One robot arm needs a shelf for its valves and electronics. Datum: the arm plate's inner face; x inward, y outward along the arm's travel, z up.

The plate, 20 thick, ends at y 190 and has M5 threads at y 100 and 170, z 236, and a 42 mm cable hole at y 122, z 272. A motor lies below the shelf, its top at z 208. The shelf takes:

- a 100 x 50 circuit board on four standoffs, middle x 129, y 107;
- a valve block, middle x 46, y 132, two M4 at y ±41 from that;
- a cable chain's end, 70 wide, its underside at z 212, two M4 at x 147, y 165 and 180.

Motor leads pass down near x 92, y 158. A lid, the inside of its top at z 328.5, and a drive cover are screwed on from outside with M4 at z 224: the lid at x 97 and -59, the cover at x -84. Both bear at y 192.5.

It all weighs about 2 kg and moves at 1 m/s along y and 2 m/s along x. 500 a year.

Everything sits at one level, so the shelf is a bent sheet with its floor's top at z 212, where the chain's end needs it. The floor reaches 186 mm inward and is 107.5 mm wide. A flange turned up against the arm plate takes the two M5 screws, and the far end turns up to z 308, which closes the box but for a 20 mm slot under the lid's top.

Two kilograms at about 100 mm make 2 N m at the flange's bend: 2,000 x 6/(107.5 x 2²) = 28 MPa in 2 mm steel, which leaves room for jolts.

Along the outer side a lip stands up for the lid's screws, and stiffens the floor too. It runs on past the arm plate's edge, 0.5 mm clear, to reach the lid's second screw and the drive cover's.

Threads come from clinch nuts, since the sheet is too thin to tap. A 32 x 46 window with rounded corners lets the leads through, and a rubber strip round its edge keeps them from chafing. Laser and brake suit DC01 at this number, and it is powder coated.

The part in OpenSCAD (millimetres):

```openscad
/*
Product tray.

Here x = 0 is the arm plate's outer face, and x runs against the brief's: x = -20 - the brief's x.
y is drawn as in the brief, but the last line mirrors the part, so that it ends up on the side of -y.
*/

$fn = 96;
eps = 0.01;

RIGHT = [0, 90, 0];
BACK = [-90, 0, 0];
UP = [0, 0, 0];
BOTH = [-1, 1];
M5_CLEARANCE = 5.5;
CLINCH_HOLE = 5.4;
STANDOFF_HOLE = 4.2;
BOARD_INSET = 4;
GUIDE_TOP = 28;
CHAIN_HOLES = [28, 43];
SHEET = 2;
WINDOW_R = 6;
PRODUCT_CHAIN_X = -119;
ARM_T = 20;
ARM_X = GUIDE_TOP + ARM_T;
ARM_TOP = 326;
ARM_CHAMFER = 18;
ARM_TRAY_Z = 210;
ARM_TRAY_X = -206;
ARM_TRAY_Y = [80, 187.5];
ARM_TRAY_FLANGE = 250;
ARM_TRAY_SCREWS = [for (y = [100, 170]) [y, 236]];
LIP_Y = 192.5;
LIP = [-128, -28, 72];
LIP_TOP = 236;
COVER_SCREW_Z = 224;
COVER_SCREWS = [-117, 39, 64];
ARM_TRAY_WINDOW = [-112, 158, 32, 46];
VALVE_BOARD = [100, 50];
VALVE_BOARD_AT = [-149, 107];
MANIFOLD = [70, 50, 36];
MANIFOLD_AT = [-66, 132];
CHAIN_PIN_Y = 208;  // y of the cable chain's last pin

t = SHEET;
floor_z = ARM_TRAY_Z + SHEET;
y0 = ARM_TRAY_Y[0];
y1 = ARM_TRAY_Y[1];

function way(a, b) = (b - a) / norm(b - a);
function left(v) = [-v.y, v.x];

// One face of a bent sheet, at depth d in the metal; every bend is 90 degrees to the left.
function face(line, d) =
    let (n = len(line) - 1)
    [
        line[0] + d * left(way(line[0], line[1])),
        for (i = [1 : n - 1])
            let (
                a = way(line[i - 1], line[i]),
                b = way(line[i], line[i + 1]),
                centre = line[i] + 2 * t * (left(a) + left(b)),
                start = atan2(a.y, a.x) - 90
            )
            for (k = [0 : 24])
                let (angle = start + 90 * k / 24)
                centre + (2 * t - d) * [cos(angle), sin(angle)],
        line[n] + d * left(way(line[n - 1], line[n]))
    ];

function reversed(points) = [for (i = [len(points) - 1 : -1 : 0]) points[i]];

function board_holes(size, centre) =
    [for (i = BOTH, j = BOTH)
        [centre.x + i * (size.x / 2 - BOARD_INSET), centre.y + j * (size.y / 2 - BOARD_INSET)]];

function unit_holes(size, centre) =
    [for (j = BOTH) [centre.x, centre.y + j * (size.x / 2 + 6)]];

// Plain holes through the sheet, from points on a face that looks along axis.
module holes(points, axis, d) {
    for (p = points)
        translate(p)
            rotate(axis)
                translate([0, 0, -t - eps])
                    cylinder(d = d, h = t + 2 * eps);
}

// Holes for M4 clinch nuts.
module clinched(points, axis) {
    holes(points, axis, CLINCH_HOLE);
}

// The section of a bent sheet: line is one of its faces, and the metal lies to its left.
module bent(line) {
    polygon(concat(face(line, 0), reversed(face(line, t))));
}

module sheet() {
    translate([0, y1, 0])
        rotate([90, 0, 0])
            linear_extrude(y1 - y0)
                bent([
                    [ARM_TRAY_X, ARM_TOP - ARM_CHAMFER],
                    [ARM_TRAY_X, ARM_TRAY_Z],
                    [-ARM_T, ARM_TRAY_Z],
                    [-ARM_T, ARM_TRAY_FLANGE]
                ]);

    translate([LIP[0], 0, 0])
        rotate([90, 0, 90])
            linear_extrude(LIP[1] - LIP[0])
                bent([[y1 - 5, ARM_TRAY_Z], [LIP_Y, ARM_TRAY_Z], [LIP_Y, LIP_TOP]]);

    // the lip runs on under both covers
    translate([LIP[1] - 1, LIP_Y - t, floor_z + 5])
        cube([LIP[2] - LIP[1] + 1, t, LIP_TOP - floor_z - 5]);
}

module window() {
    translate([ARM_TRAY_WINDOW[0], ARM_TRAY_WINDOW[1], ARM_TRAY_Z - eps])
        linear_extrude(t + 2 * eps)
            offset(r = WINDOW_R)
                square([ARM_TRAY_WINDOW[2] - 2 * WINDOW_R, ARM_TRAY_WINDOW[3] - 2 * WINDOW_R], center = true);
}

module tray() {
    difference() {
        sheet();
        window();
        holes([for (p = ARM_TRAY_SCREWS) [-ARM_T, p[0], p[1]]], RIGHT, M5_CLEARANCE);
        clinched([for (x = COVER_SCREWS) [x, LIP_Y, COVER_SCREW_Z]], BACK);
        clinched([for (p = unit_holes(MANIFOLD, MANIFOLD_AT)) [p.x, p.y, floor_z]], UP);
        holes([for (p = board_holes(VALVE_BOARD, VALVE_BOARD_AT)) [p.x, p.y, floor_z]], UP, STANDOFF_HOLE);
        clinched([for (u = CHAIN_HOLES) [PRODUCT_CHAIN_X - ARM_X, CHAIN_PIN_Y - u, floor_z]], UP);
    }
}

mirror([0, 1, 0]) tray();
```
